This is the floor of a 0.23 kg toy soccer robot. Datum: x across, y rearward from the wheel axis, z up from the floor, in mm.

- Wheels: 24.5 radius, axis at z 24.5, inner faces at x ±34.6, hubs from ±30.8.
- Gearbox, lowered in with its axles: screw feet at (±25.3, −15.5, 17) and (±19.7, 43.5, 11.5).
- Body shells: joint faces at (±28.2, −22.6, 26) and (±26.5, 41, 20.5), for 2 mm tapping screws from below.
- Tail roller: 12 across, 5 wide, on a loose 2 x 12 pin at y 43.5, z 6. A rib on the gearbox, up to 1.4 thick, comes down in line with the pin and ends at x 6.2, just beyond the pin's +x end.
- Ball: 40 across. It enters from the front and must stop centred, its middle at y −29.
- Striker: 7 wide, from z 12.5 up. It passes forward through the ball's stop at each kick.
- Ball keeper: hangs to z 26.2 at about (±14, −15).

A hand on the head puts 30 N up into the roller. Indoor use; 200,000 a year.

One piece must stop the ball, carry the gearbox and hold the roller, so I mould it in ABS, with a floor of 1.3 to 1.4 mm.

The ball's stop is a half-round wall of about 24.5 mm radius, which leads the ball to the middle. It leans 0.9 degrees to leave the mould. A slot with 0.3 mm or more beside the striker lets it through, and two notches clear the keeper.

The roller sits under a hood with 0.5 mm of room round it. Its pin lies in slots open from below, so the 30 N press it up against the hood's cheeks and not on a screw. The pin is laid into the long pocket on the +x side from above and slid under the hood. Its ends then lie over the pockets' floors, and the gearbox's rib keeps it from sliding back. Two ribs carry that load out to the rear screws.

The side walls are open for 16 mm at the axles, so the gearbox drops in from above. Bosses take its four feet. The shell screws stand in 4.4 mm wells from below, which also keep the plastic there thin.

CAD program (CadQuery, mm):

```python
"""Chassis."""

import math
import cadquery as cq

WALL = 1.3
RIB = 1.2
DRAFT = 0.6
SLOPE = math.tan(math.radians(DRAFT))
SHUT_DRAFT = 3  # at the edges of windows where steel shuts on steel
CORNER_R, ROOT_R = 0.6, 0.4  # inside corners between walls, and the roots of ribs and bosses
FAR = 90  # a cutter's reach past the piece
PILOT_D = 1.6
PILOT_DEPTH = 5.3
CLEAR_D = 2.3
BOSS_D = 4.4
WELL_D, TUBE_D = 4.4, 6.6
WHEEL_R = 24.5
AXLE = (0, WHEEL_R)  # y, z
ARCH_R = 26  # the opening in the flank
FRONT_Y = -36.8
BACK_SWEEP, BACK_CORNER_R = 3.3, 11
CHIN = [(-45, 15.4), (-31, 16.2), (-29, 19.5), (-25, 29)]  # y, z: lower edge of the front shell
SILL_Z = 19  # between rear shell and chassis
FRONT_SCREW, REAR_SCREW = (28.2, -22.6, 26), (26.5, 41, 20.5)  # x, y, z of the joint face
POCKET_R = 24.5
POCKET_Y = -33.5
POCKET_SEAM_Y, POCKET_WALL_TOP, POCKET_DRAFT = -30.2, 43.8, 0.9
POCKET_BACK = POCKET_Y + POCKET_R
KEEPER_FRONT = -34.6
KEEPER_EDGE = [(KEEPER_FRONT - 0.1, 38.9), (-29, 35.8, 30), (-23, 32.8, 14), (-18.8, 31.6), (-17.7, 27.4, 3.5), (-14.7, 26.2), (-14.2, 31.4, 1.6), (-11, 31.8)]  # y, z
KEEPER_LUG_X = 12
FLOOR_Z, TUB_X = 4, 33.8
AXLE_GAP_R = 8  # the side walls are open behind the wheels
BELLY = [(-58, 27.6), (-22, 8, 30), (-11, FLOOR_Z, 25), (70, FLOOR_Z)]  # y, z
BELLY_EDGE = 2.5
BOWL = [(FLOOR_Z, 32.8, 46.8), (7.5, 35.6, 51), (12.5, 37.15, 53.6), (21, 37.65, 54.5)]  # rows: z, half width, y of the back
ROLLER = (43.5, 6)  # y, z
ROLLER_WIDTH, ROLLER_PIN_D, ROLLER_PIN_L = 5, 2, 12
HOOD_X = 4.6  # the roller's pin bears up against the cheeks of a hood in the floor
REAR_FOOT, FRONT_FOOT = (19.7, ROLLER[0], 11.5), (25.3, -15.5, 17)  # x, y, z of the joint face
STRIKER_X = 3.5
STRIKER_FOOT = 12.5


def both(half):
    """A whole outline from its +x half."""
    return [*half, *[(-p[0], *p[1:]) for p in reversed(half) if p[0]]]


def rect(u0, u1, v0, v1):
    return [(u0, v0), (u1, v0), (u1, v1), (u0, v1)]


def corners(points):
    """Each corner of an outline, with the directions to its neighbours and its radius."""
    for k, p in enumerate(points):
        here, before, after = (cq.Vector(*q[:2]) for q in (p, points[k - 1], points[(k + 1) % len(points)]))
        yield here, (before - here).normalized(), (after - here).normalized(), p[2] if len(p) > 2 else 0


def inset(points, by):
    """An outline moved inward, its radii following."""
    hand = math.copysign(1, sum(a[0] * b[1] - a[1] * b[0] for a, b in zip(points, [*points[1:], points[0]])))
    moved = []
    for here, back, on, r in corners(points):
        first, second = cq.Vector(back.y, -back.x) * hand, cq.Vector(-on.y, on.x) * hand
        there = here + (first + second) * (by / (1 + first.dot(second)))
        moved.append((there.x, there.y, r and max(r - math.copysign(1, on.cross(back).z * hand) * by, 0.5)))
    return moved


def outline(axis, points, at):
    """A closed outline of lines and corner arcs across an axis."""
    bends = []
    for here, back, on, r in corners(points):
        if r:
            half = back.getAngle(on) / 2
            reach = r / math.tan(half)
            bends.append([here + back * reach, here + (back + on).normalized() * (r / math.sin(half) - r), here + on * reach])
        else:
            bends.append([here])
    path = cq.Workplane({"x": "YZ", "z": "XY"}[axis]).workplane(offset=at).moveTo(bends[0][0].x, bends[0][0].y)
    for bend, following in zip(bends, [*bends[1:], bends[0]]):
        if len(bend) > 1:
            path = path.threePointArc((bend[1].x, bend[1].y), (bend[2].x, bend[2].y))
        path = path.lineTo(following[0].x, following[0].y)
    return path.close()


def loft(outlines):
    """A solid with straight sides from outline to outline."""
    return cq.Workplane(obj=cq.Solid.makeLoft([o.val() for o in outlines], True))


def prism(axis, points, start, end, draft=DRAFT):
    """An outline drawn along an axis, narrowing by the draft from start to end."""
    if not draft:
        return outline(axis, points, start).extrude(end - start)
    narrowing = abs(end - start) * math.tan(math.radians(draft))
    return loft([outline(axis, points, start), outline(axis, inset(points, narrowing), end)])


def across(points):
    """A side outline (y, z) drawn across the whole width."""
    return prism("x", points, -FAR, FAR, 0)


def rod(at, d, start, end, draft=DRAFT):
    """A round upright boss or pocket, d across at start, narrowing by the draft."""
    length = abs(end - start)
    end_r = d / 2 - length * math.tan(math.radians(draft))
    return cq.Workplane(obj=cq.Solid.makeCone(d / 2, end_r, length, cq.Vector(*at, start), cq.Vector(0, 0, end - start)))


def pilot(at, mouth):
    """For a tapping screw: a core-pin hole with its lead-in."""
    d = PILOT_D + PILOT_DEPTH * SLOPE
    return rod(at, d, mouth, mouth - PILOT_DEPTH).union(rod(at, d + 0.6, mouth, mouth - 0.4, 40))


def creases(part, hollow, where):
    """The sharp inside (hollow) or outside edges of a solid, as far as their middles lie in the place given."""
    solid, found = part.solids().val(), []
    for edge in solid.Edges():
        at = edge.positionAt(0.5)
        if not where(at):
            continue
        faces = edge.ancestors(solid, "Face").Faces()
        if len(faces) == 2:
            one, other = (face.normalAt(at).normalized() for face in faces)
            if one.dot(other) < 0.8 and solid.isInside(at + (one - other) * 0.02) == hollow:
                found.append(edge)
    return part.newObject(found)


def pair(body):
    """A feature and its mirror image on the other side."""
    return body.mirror("YZ", union=True)


def rear_plan(half, back):
    return both([(0, back, 150), (half - BACK_SWEEP, back - BACK_SWEEP, BACK_CORNER_R), (half - 0.35, 26, 60), (half + 0.05, 0)])


def under_sill(up=0):
    return across([(-FAR, -20), (FAR, -20), (FAR, SILL_Z + up + (FAR - 25) * SLOPE), (-FAR, SILL_Z + up - (FAR + 25) * SLOPE)])


def over_belly(up=0, edge=BELLY_EDGE):
    """All that lies over the underside, whose edges are bevelled."""
    side = lambda rise: [*[(p[0], p[1] + rise, *p[2:]) for p in BELLY], (BELLY[-1][0], FAR), (BELLY[0][0], FAR)]
    if not edge:
        return across(side(up))
    rows = [(-TUB_X - edge, 2 * edge), (edge - TUB_X, 0), (TUB_X - edge, 0), (TUB_X + edge, 2 * edge)]
    return loft([outline("x", side(up + rise), x) for x, rise in rows])


def bowl(wall=0):
    rows = [(z + wall * (k == 0), half + 0.9 * wall * (k == 0), back + 0.9 * wall * (k == 0)) for k, (z, half, back) in enumerate(BOWL)]
    return loft([outline("z", inset(rear_plan(half, back), wall * 1.15), z) for z, half, back in rows])


def keeper_side(grow=0):
    return across(inset([*KEEPER_EDGE, (KEEPER_EDGE[-1][0], 50), (KEEPER_EDGE[0][0], 50)], -grow))


def hood(wall, half):
    """The room for the tail roller, or with a wall the hood over it."""
    y, z = ROLLER
    r = z + 0.5 + wall
    side = across([(y - r - 0.3, 0), (y + r + 0.3, 0), (y + r, z + r, r - 0.2), (y - r, z + r, r - 0.2)])
    return side.intersect(prism("z", rect(-half, half, y - 10, y + 10), 0, 20))


def pin_slots():
    """Open from below, in the hood's cheeks."""
    (y, z), r = ROLLER, ROLLER_PIN_D / 2
    side = across([(y - r - 0.1, 0), (y + r + 0.1, 0), (y + r + 0.02, z + r, r - 0.05), (y - r - 0.02, z + r, r - 0.05)])
    return side.intersect(prism("z", rect(-HOOD_X, HOOD_X, y - 5, y + 5), z + r, 0, -SHUT_DRAFT))


front_x, front_y, front_z = FRONT_SCREW
roller_y, roller_z = ROLLER
pocket = (0, POCKET_Y)

room = (
    prism("z", rect(2.2 - TUB_X, TUB_X - 2.2, -45, 35), FLOOR_Z, 60, -DRAFT)
    .intersect(over_belly(WALL + 0.1))
    .union(bowl(WALL).intersect(prism("z", rect(-50, 50, ARCH_R + 0.7, FAR), FLOOR_Z, 30, -DRAFT)))
    .cut(rod(pocket, 2 * (POCKET_R + 1.7), FLOOR_Z, 50))
)
room = creases(room, False, lambda at: at.z < SILL_Z and at.y > FRONT_Y and math.dist((at.x, at.y), pocket) < POCKET_R + 2).fillet(CORNER_R)  # the foot of the pocket's wall

tub_plan = both([(0, FRONT_Y + 2), (TUB_X, FRONT_Y + 4, 7), (TUB_X, ARCH_R + 0.7)])
arches = cq.Workplane("YZ").center(*AXLE).circle(ARCH_R).extrude(FAR, both=True)
chassis = (
    prism("z", tub_plan, FLOOR_Z, 55)
    .intersect(over_belly())
    .union(bowl().intersect(under_sill(-0.05)).cut(arches).cut(prism("z", rect(-50, 50, -10, 18), 0, 30, 0)))
    .cut(room)
    .cut(rod(pocket, 2 * POCKET_R - 0.8, 0, 60, -POCKET_DRAFT))
    .cut(prism("z", rect(0.4 - POCKET_R, POCKET_R - 0.4, -50, POCKET_Y), 0, 60, -POCKET_DRAFT))
)

# the side walls back the wheel arches; the pocket wall ends under the keeper
back = ARCH_R + 1.5
wall_edge = [(-50, 16.4), (-back - 0.2, 16.4), (-back + 0.2, WHEEL_R + back, back - 1), (back - 1.3, WHEEL_R + back, back - 2), (back - 0.75, 20), (30, 20), (30, 70), (-50, 70)]
chassis = (
    chassis.cut(pair(prism("x", wall_edge, 30, 40, 0)))
    .cut(prism("x", rect(-50, 0, POCKET_WALL_TOP, 70), -30, 30, 0))
    .cut(prism("x", [(-50, 17), (POCKET_SEAM_Y - 0.1, 17), (POCKET_SEAM_Y + 0.4, 50), (-50, 50)], -30, 30, 0))
    .cut(across([*CHIN[:2], (POCKET_SEAM_Y - 0.1, 16.2), (POCKET_SEAM_Y, 20), (-45, 20)]))
    .cut(pair(keeper_side(0.9).intersect(prism("z", rect(KEEPER_LUG_X - 0.5, 30, -40, 0), 25, 60, -DRAFT))))
    .cut(prism("z", rect(-STRIKER_X - 0.3, STRIKER_X + 0.3, POCKET_BACK - 3, POCKET_BACK + 4), STRIKER_FOOT - 0.5, 50, -DRAFT))
    .cut(pair(prism("x", both([(AXLE_GAP_R, WHEEL_R - AXLE_GAP_R, AXLE_GAP_R - 0.3), (AXLE_GAP_R + 0.6, 60)]), 30, 40, 0)))
)

# a beam of two ribs carries the roller's hood to the gearbox's feet and the rear screws
floor = over_belly(WALL / 2, 0)
foot_x, _, foot_z = REAR_FOOT
half, pin_end = ROLLER_PIN_D / 2 + 0.05, ROLLER_PIN_L / 2 + 0.15
beam = prism("z", rect(-foot_x, foot_x, roller_y - half - WALL - 0.1, roller_y + half + WALL + 0.1), FLOOR_Z + 1, foot_z - 0.2)
chassis = chassis.union(hood(RIB, HOOD_X).intersect(bowl(WALL / 2))).union(beam.intersect(bowl(WALL / 2)))
chassis = creases(chassis, True, lambda at: abs(at.x) < foot_x - 1 and ARCH_R + 5 < at.y < roller_y - half and at.z > FLOOR_Z + 1).fillet(ROOT_R)
link = [(foot_x, roller_y - 0.7), (REAR_SCREW[0], REAR_SCREW[1] - 0.7), (REAR_SCREW[0], REAR_SCREW[1] + 0.7), (foot_x, roller_y + 0.7)]
chassis = chassis.union(pair(prism("z", link, FLOOR_Z + 1, foot_z - 0.2)))
for x0, x1 in ((HOOD_X - 0.05, foot_x - 2.5), (-pin_end, 0.05 - HOOD_X), (2.5 - foot_x, -pin_end - WALL - 0.1)):
    chassis = chassis.cut(prism("z", rect(x0, x1, roller_y - half, roller_y + half), roller_z - half, foot_z + 3, -DRAFT))
chassis = chassis.cut(hood(0, ROLLER_WIDTH / 2 + 0.3)).cut(pin_slots())

# screw tubes and bosses for the gearbox
web = [(POCKET_R - 0.3, front_y - 3), (front_x, front_y - 3), (TUB_X - 1, front_y), (TUB_X - 1, front_y + 3.3), (POCKET_R - 3.2, front_y + 3.3)]
chassis = chassis.union(pair(prism("z", web, FLOOR_Z + 1, front_z).intersect(floor)))
for x, y, z in (FRONT_SCREW, REAR_SCREW):
    chassis = (
        chassis.union(pair(rod((x, y), TUBE_D + 0.4, FLOOR_Z + 1, z).intersect(floor)))
        .cut(pair(rod((x, y), WELL_D, z - WALL, 0, -DRAFT)))
        .cut(pair(cq.Workplane("XY", origin=(x, y, z - 2)).circle(CLEAR_D / 2).extrude(3)))
    )
for x, y, z in (FRONT_FOOT, REAR_FOOT):
    chassis = chassis.union(pair(rod((x, y), BOSS_D + 0.2, FLOOR_Z + 1, z).intersect(floor))).cut(pair(pilot((x, y), z)))
chassis = creases(chassis, True, lambda at: at.z < FRONT_FOOT[2] - PILOT_DEPTH - 1 and math.dist((abs(at.x), at.y), FRONT_FOOT[:2]) < BOSS_D / 2 + 0.2).fillet(ROOT_R)

result = chassis
```
